This part is the foot of an indoor touchscreen kiosk and stands on mopped concrete, on four stick-on rubber feet 30 mm across and 3 mm high. The pedestal on it is 550 mm wide and 280 deep; measured back from the middle of its front edge, four M8 screws come down through its floor at x = 70 and 240, y = ±245, and four M10 floor anchors at x = 40 and 220, y = ±185. The kiosk weighs 65 kg in all, with its centre of mass at about x = 126 and 600 mm up, and must stay up when tilted 10° before it is anchored. An open drawer carries 150 N as far forward as x = -318. Once installed, each front anchor pulls with up to 280 N. The footprint may be 650 mm wide and 600 deep. We need 200 a year.

Weight low down and reach at the front are what count here, so I use 8 mm S235 plate, about 17.5 kg. It is 585 mm wide and runs from x = -178 to 345. A 10° tilt moves the centre of mass 600 × tan 10° = 106 mm, and the feet under the plate reach 297 mm ahead of it and 212 behind.

The front ends in two toes with a recess between them, about 200 mm wide at its root. The toes bring the edge to within 140 mm of the load on the open drawer.

The outline and the 12 mm anchor holes are laser cut. The four M8 holes are drilled and tapped right through, and 8 mm of thread is one screw diameter, so no nuts are needed underneath. Corners are rounded to 20 mm, which is kinder to shoes and holds powder better than a sharp corner. Powder coating protects the plate from mop water.

CAD program (CadQuery, mm):

```python
"""Base plate."""

import cadquery as cq

BASE_T, BASE_W, BASE_REAR, BASE_R = 8, 585, 345, 20
TOE_X, TOE_CLIP, TOE_W = -178, 55, 50
RECESS_X, RECESS_W = -100, 220
BASE_BOLTS = [(x, y) for x in (70, 240) for y in (-245, 245)]  # tapped M8
ANCHORS, ANCHOR_HOLE = [(x, y) for x in (40, 220) for y in (-185, 185)], 12


def mirrored(half):
    return half + [(x, -y) for x, y in reversed(half)]


side = BASE_W / 2
result = (
    cq.Workplane("XY")
    .polyline(mirrored([(BASE_REAR, side), (TOE_X + TOE_CLIP, side), (TOE_X, side - TOE_CLIP),
                        (TOE_X, side - TOE_CLIP - TOE_W), (RECESS_X, RECESS_W / 2)]))
    .close()
    .extrude(BASE_T)
    .edges("|Z")
    .fillet(BASE_R)
    .faces(">Z")
    .workplane(origin=(0, 0, 0))
    .pushPoints(BASE_BOLTS)
    .hole(8)  # M8
    .pushPoints(ANCHORS)
    .hole(ANCHOR_HOLE)
)
```
